Cabinet doors of 1.5 mm sheet, up to 523 mm wide and about 6 kg, hang on three hinges each. Design the backing inside the door that keeps the hinge screws from pulling through or buckling the sheet.

- Datum: the lower edge of the door, and the line of hinge screws, 16 mm in from the hinged edge.
- M4 × 10 screws come from inside and thread into 6 mm hinge leaves outside. They sit at 24, 54, 404, 434, 784 and 814 mm up that line.
- The door's edges are folded inward. Its inner face is flat for 12.6 mm from the screw line toward the hinged edge, and from 3.4 to 859.6 mm up.
- Load: the door's weight, plus 200 N pulled down on its free edge.

It is coated together with the door. We need 1,000 a year, two per cabinet.

One strip runs past all three hinges, because three separate pads would leave the thin sheet between them to bend. It is laser-cut from 3 mm mild steel, which welds to the door and needs no tool.

The pull on the free edge and the door's weight give about 119 N·m. Over the 760 mm between the outer hinges that is 157 N, which the strip spreads along the edge.

Its width is 24 mm, centred on the screws, so it ends 0.6 mm short of the bend and lies flat. Its length of 853 mm stops 1.6 mm short of the bends above and below. The six holes are 4.5 mm for M4. Strip and sheet together are 4.6 mm thick, so an M4 × 10 still has 5.4 mm of thread in the leaf without coming out of its face. The corners are rounded 2 mm.

CAD program (build123d, mm):

```python
"""Door strip. Spreads the hinges' load over the door's height.

x = 0 is the line of hinge screws, and z = 0 the face that lies on the door.
y is the height above the floor; the door's lower edge is at y = 301.
"""

from build123d import *

DOOR_Z0 = 298
DOOR_Z1 = 1167
MULLION = (212, 266)
DOOR_GAP = 3
HINGE_Z = (340, 720, 1100)
HINGE_PITCH = 30
HINGE_SCREW_X = 17.5
STRIP_W = 24
STRIP_T = 3.04
STRIP_IN = 8
CLEAR = {3: 3.4, 4: 4.5, 5: 5.5, 6: 6.6, 8: 9, 10: 11, 12: 13.5}


def both(half):
    return -half, half


HINGE_X = (MULLION[0] - DOOR_GAP / 2, MULLION[1] + DOOR_GAP / 2)


def hinge_screws(door, leaf):
    """(x, z) of the screws of a door's hinges; leaf is 1 on the mullion and -1 on the door."""
    return [(HINGE_X[door] + leaf * (1 - 2 * door) * HINGE_SCREW_X, z + dz) for z in HINGE_Z for dz in both(HINGE_PITCH / 2)]


with BuildPart() as part:
    with BuildSketch():
        with Locations((0, (DOOR_Z0 + DOOR_Z1) / 2)):
            RectangleRounded(STRIP_W, DOOR_Z1 - DOOR_Z0 - 2 * STRIP_IN, 2)
        with Locations([(0, z) for _, z in hinge_screws(0, -1)]):
            Circle(CLEAR[4] / 2, mode=Mode.SUBTRACT)
    extrude(amount=-STRIP_T)

result = part.part
```
